Each wheel of a 2.5 kg rover hangs directly on the shaft of its gearmotor. This bracket holds one motor in a plastic chassis. Datum: the shaft axis, at the motor's front face; "out" is toward the wheel.

Motor: 20 mm in diameter, with a 7 mm boss, and two M2.5 threads 15 mm apart, level with the axis.

Chassis: the ribs that carry the bracket have their undersides 22 mm above the axis, and run from the side wall to 15.5 mm inward. Their two M3 threads are 27 mm apart, 11 mm inward. The side wall's inner face is 2.2 mm out, with a 21 mm notch round the shaft. A belly cover reaches up to 6 mm below the axis.

Loads: 13 N upward at the wheel's middle, 33.6 mm out, together with 10 N sideways at the floor, 30 mm below the axis. Stall torque is 0.55 N m.

Yearly need: 120.

An angle is enough: an upright plate for the motor's face and a foot under the ribs. Sheet aluminium 5052-H32, laser-cut and bent once, needs no tooling for 120 a year, and unlike plastic it will not creep and let the wheel lean.

The plate is weakest at the axis, where the holes leave 23 mm of its 36. There wheel load and side force give 13 × 33.6 + 10 × 30 = 737 N mm. At 2 mm thick the modulus is 15.5 mm³ and the stress 48 MPa, against a yield near 190. At 1 mm it would reach yield. Two millimetres also leaves 0.2 mm to the side wall, which keeps the gearbox close to the wheel.

The foot is 15.5 mm long, so it bears on the ribs to their inner ends. The plate stops 5.8 mm below the axis, just above the cover. A 7.2 mm hole centres the motor's boss, and the screw holes are 2.8 and 3.4 mm.

CAD program (CadQuery, mm):

```python
"""Motor bracket. An angle for a 20 mm gearmotor, whose face lies on z = 0; the foot lies at +y."""

import cadquery as cq

SIDES = (-1, 1)
M25_HOLE = 2.8
M3_HOLE = 3.4
MOTOR_SCREWS = 15
BRACKET_T, BRACKET_R, BRACKET_W, BRACKET_CORNER, MOTOR_PILOT_D = 2, 2, 36, 2, 7.2
BRACKET_DROP, BRACKET_RISE, BRACKET_FOOT = 5.8, 22, 15.5  # below and above the shaft, and along the motor
BRACKET_SCREW_AT = 11
BRACKET_SCREW_SPAN = 27

inside = BRACKET_RISE - BRACKET_T
bracket = (
    cq.Workplane("YZ")
    .moveTo(-BRACKET_DROP, 0)
    .lineTo(inside - BRACKET_R, 0)
    .tangentArcPoint((inside, -BRACKET_R), relative=False)
    .lineTo(inside, -BRACKET_FOOT)
    .lineTo(BRACKET_RISE, -BRACKET_FOOT)
    .lineTo(BRACKET_RISE, -BRACKET_R)
    .tangentArcPoint((inside - BRACKET_R, BRACKET_T), relative=False)
    .lineTo(-BRACKET_DROP, BRACKET_T)
    .close()
    .extrude(BRACKET_W / 2, both=True)
    .edges("(|Z and <Y) or (|Y and <Z)")
    .fillet(BRACKET_CORNER)
)

motor_holes = (
    cq.Workplane("XY")
    .circle(MOTOR_PILOT_D / 2)
    .pushPoints([(s * MOTOR_SCREWS / 2, 0) for s in SIDES])
    .circle(M25_HOLE / 2)
    .extrude(BRACKET_T)
)
foot_holes = (
    cq.Workplane("XZ", origin=(0, BRACKET_RISE, 0))
    .pushPoints([(s * BRACKET_SCREW_SPAN / 2, -BRACKET_SCREW_AT) for s in SIDES])
    .circle(M3_HOLE / 2)
    .extrude(BRACKET_T)
)

result = bracket.cut(motor_holes).cut(foot_holes)
```
